This housing joins a fruit gripper's jaw head to the robot and encloses its motor and controller. With z measured from the robot's flange along the tool axis and x across, a plate ends at z = 12, with M3 holes at x ±23, y ±7. The jaw head, 65 × 30 mm, begins at z = 88 with M3 holes at (23.5, −9.5) and (−23.5, 9.5) and 3 mm pins at x ±18. The gear motor lies on the axis: 22 mm across, 43 mm long, front face at z = 80, with a 12 mm boss, four M2.5 threads on a 17 mm circle from 45°, and a 16 mm shaft. An 11 mm gear hub on that shaft starts at z = 87. The controller board, 47 × 59 mm, straddles the motor and is screwed at x ±20, z = 75, at (−20, 25) and at (20, 36). An M8 socket goes on the +x side at y = 1, z = 26, and an M3 clip for a camera's cable on the −x side at y = −5, z = 30. Motor torque is 0.6 N m. Yearly need: 1,000.

The motor's shaft has to pass through the front wall, so the motor enters from an open side, set back, and then slides forward. It needs 43 + 16 = 59 mm, and the room is 60 mm long.

At 1,000 a year the body is milled from a 6061 block, 54 mm wide and 28.5 mm high; a 1.5 mm lid makes it 30, level with the head. The room is cut from the lid's side with 4.5 mm corners, which an ordinary end mill leaves. Side walls are 3 mm and the floor 2 mm.

A deeper channel 33 mm wide takes the motor and leaves a ledge on each side for the board's screws.

Both end walls are 8 mm thick, for the M3 threads and the pins. The front one has a 23 mm recess, 5 mm deep, which leaves 3 mm under the motor's screws and keeps their heads clear of the gear hub. Four M3 side holes are also provided; the two that break into the room are plugged.

CAD program (build123d, mm):

```python
"""Gripper body."""

import math
from types import SimpleNamespace as Sizes
from build123d import *

PINNED = 0.02
PITCH = {2: 0.4, 2.5: 0.45, 3: 0.5, 4: 0.7, 5: 0.8, 6: 1, 8: 1, 16: 1.5}  # M8 and M16 are the sockets' fine threads
CLEAR = {2: 2.4, 2.5: 2.9, 3: 3.4, 4: 4.5, 5: 5.5, 6: 6.6, 8: 9}
ADAPTER = Sizes(d=70, thick=8, spigot=3, screws=(10, 28), rim_holes=8)
BRACKET = Sizes(thick=4, foot=72, top=78, height=97, hole=(12, 64), slot=(22, 4, 43))
BODY = Sizes(width=54, height=30, at=ADAPTER.thick + BRACKET.thick, end=88, wall=3, end_wall=8, floor=2, lid=1.5, ledge=(16.5, 7.5), socket=(1, 26), screws=(23, 7), head_screws=(23.5, -9.5),
             dowels=18, lid_screws=17, side_holes=(10, 64))
HEAD = Sizes(width=65, end=109, rail_at=108, room=23, front=5, screws_at=103.3)
GEAR_MOTOR = Sizes(d=22, length=43, boss=12, shaft=4, flat=3.5, reach=16, pcd=17, torque=0.6)


def frame(origin, x, z):
    return Location(Plane(origin, x, z))


def facing(z, way=1):
    """A face at height z that looks up (1) or down (-1); x stays x."""
    return frame((0, 0, z), (1, 0, 0), (0, 0, way))


def polar(r, degrees):
    return r * math.cos(math.radians(degrees)), r * math.sin(math.radians(degrees))


def circle(pcd, count, start=0):
    return [polar(pcd / 2, start + 360 * k / count) for k in range(count)]


def corners(x, y):
    return [(x, y), (-x, y), (-x, -y), (x, -y)]


def broken(points):
    """An outline of (r, z) or (r, z, chamfer) with its chamfers worked in."""
    out = []
    for k, p in enumerate(points):
        for q in (points[k - 1], points[(k + 1) % len(points)]) if len(p) > 2 else (None,):
            share = p[2] / math.dist(p[:2], q[:2]) if q else 0
            out.append(tuple(a + (b - a) * share for a, b in zip(p[:2], q or p)))
    return out


def profile(points):
    """The half section of a round piece, to be revolved about z."""
    return Face(Wire.make_polygon([(r, 0, z) for r, z in broken(points)]))


def rod(d, z0, z1, at=(0, 0)):
    return Solid.make_cylinder(d / 2, abs(z1 - z0), Plane((*at, min(z0, z1))))


def holes(name, face, points, d, depth, kind="drill", through=False, sink=0):
    """A pattern of holes that enter at face. kind: drill, flat (counterbore), ream or tap; sink: the countersink's diameter."""
    return Sizes(name=name, places=[face * Pos(*p) for p in points], d=d, depth=depth, kind=kind, through=through, sink=sink)


def drilled_depth(h):
    return h.depth + {"tap": 2 * PITCH.get(h.d, 0), "ream": 0.6}.get(h.kind, 0)


def drill(*patterns):
    """Cuts the patterns out of the piece being built."""
    for h in patterns:
        r, mouth = h.d / 2, max(h.sink, h.d) / 2
        outline = [(0, 0.6), (mouth, 0.6), *([(mouth, 0), (r, r - mouth)] if h.sink else []), (r, -h.depth)]
        if h.kind == "tap" and not h.through:
            outline += [(r - PITCH[h.d] / 2, -h.depth), (r - PITCH[h.d] / 2, -drilled_depth(h))]
        elif h.kind == "ream" and not h.through:
            outline[-1] = (r, -drilled_depth(h))
        with Locations(*h.places):
            add(Solid.revolve(profile(outline + [(0, outline[-1][1])]), 360, Axis.Z), mode=Mode.SUBTRACT)


LID_AT, MOTOR_AT = BODY.lid - BODY.height / 2, BODY.end - BODY.end_wall
ROOM = Sizes(width=BODY.width - 2 * BODY.wall, length=MOTOR_AT - BODY.at - BODY.end_wall, middle=(BODY.at + BODY.end) / 2, corner=4.5)
GRIPPER_SOCKET = frame((BODY.width / 2, *BODY.socket), (0, 0, 1), (1, 0, 0))
GRIPPER_SIDE = frame((BODY.width / 2, 0, BODY.side_holes[1]), (0, 0, 1), (1, 0, 0))
SIDE_POINTS = corners(BODY.side_holes[0], BODY.side_holes[0])  # the first two break into the room, and are plugged
GRIPPER_CLIP = frame((-BODY.width / 2, -5, 30), (0, -1, 1), (-1, 0, 0))  # takes the pull off the camera's plug
HEAD_POINTS = [BODY.head_screws, tuple(-v for v in BODY.head_screws)]
LID_POINTS = corners(BODY.lid_screws, (BODY.end - BODY.at - BODY.end_wall) / 2)
GRIPPER_BOARD_POINTS = [(20, 25), (-20, 25), (-20, -25), (20, -14)]


def underside(y):
    """Looking into the gripper's body from its lid: x across, y along the tool from the body's middle."""
    return frame((0, y, ROOM.middle), (1, 0, 0), (0, -1, 0))


def gripper_body_holes():
    front = facing(BODY.end)
    return [holes("lid screws", underside(LID_AT), LID_POINTS, 2.5, 5.5, "tap"), holes("board screws", underside(BODY.ledge[1]), GRIPPER_BOARD_POINTS, 2.5, 4.1, "tap"),
            holes("motor boss", facing(MOTOR_AT + BODY.wall), [(0, 0)], GEAR_MOTOR.boss, BODY.wall, "ream", True),
            holes("motor screws", facing(MOTOR_AT + BODY.wall), circle(GEAR_MOTOR.pcd, 4, 45), CLEAR[2.5], BODY.wall, through=True),
            holes("head screws", front, HEAD_POINTS, 3, 5.5, "tap"), holes("dowels", front, circle(2 * BODY.dowels, 2), 3 - PINNED, 5, "ream"),
            holes("bracket screws", facing(BODY.at, -1), corners(*BODY.screws), 3, 5.5, "tap"), holes("socket thread", GRIPPER_SOCKET, [(0, 0)], 8, BODY.wall + 1.5, "tap", True),
            holes("clip screw", GRIPPER_CLIP, [(0, 0)], 3, BODY.wall, "tap", True)]


def gripper_side_holes():
    return [holes("side mounting", GRIPPER_SIDE, SIDE_POINTS[:2], 3, BODY.wall + 0.1, "tap", True), holes("side mounting", GRIPPER_SIDE, SIDE_POINTS[2:], 3, BODY.wall, "tap")]


with BuildPart() as body:
    with BuildSketch(Plane(underside(LID_AT))):
        Rectangle(BODY.width, BODY.end - BODY.at)
    extrude(amount=LID_AT - BODY.height / 2)
    for width, floor in ((ROOM.width, BODY.ledge[1]), (2 * BODY.ledge[0], BODY.height / 2 - BODY.floor)):
        with BuildSketch(Plane(underside(LID_AT))):
            RectangleRounded(width, ROOM.length, ROOM.corner)
        extrude(amount=LID_AT - floor, mode=Mode.SUBTRACT)
    add(rod(HEAD.room, MOTOR_AT + BODY.wall, BODY.end), mode=Mode.SUBTRACT)
    drill(*gripper_body_holes(), *gripper_side_holes())

result = body.part
```
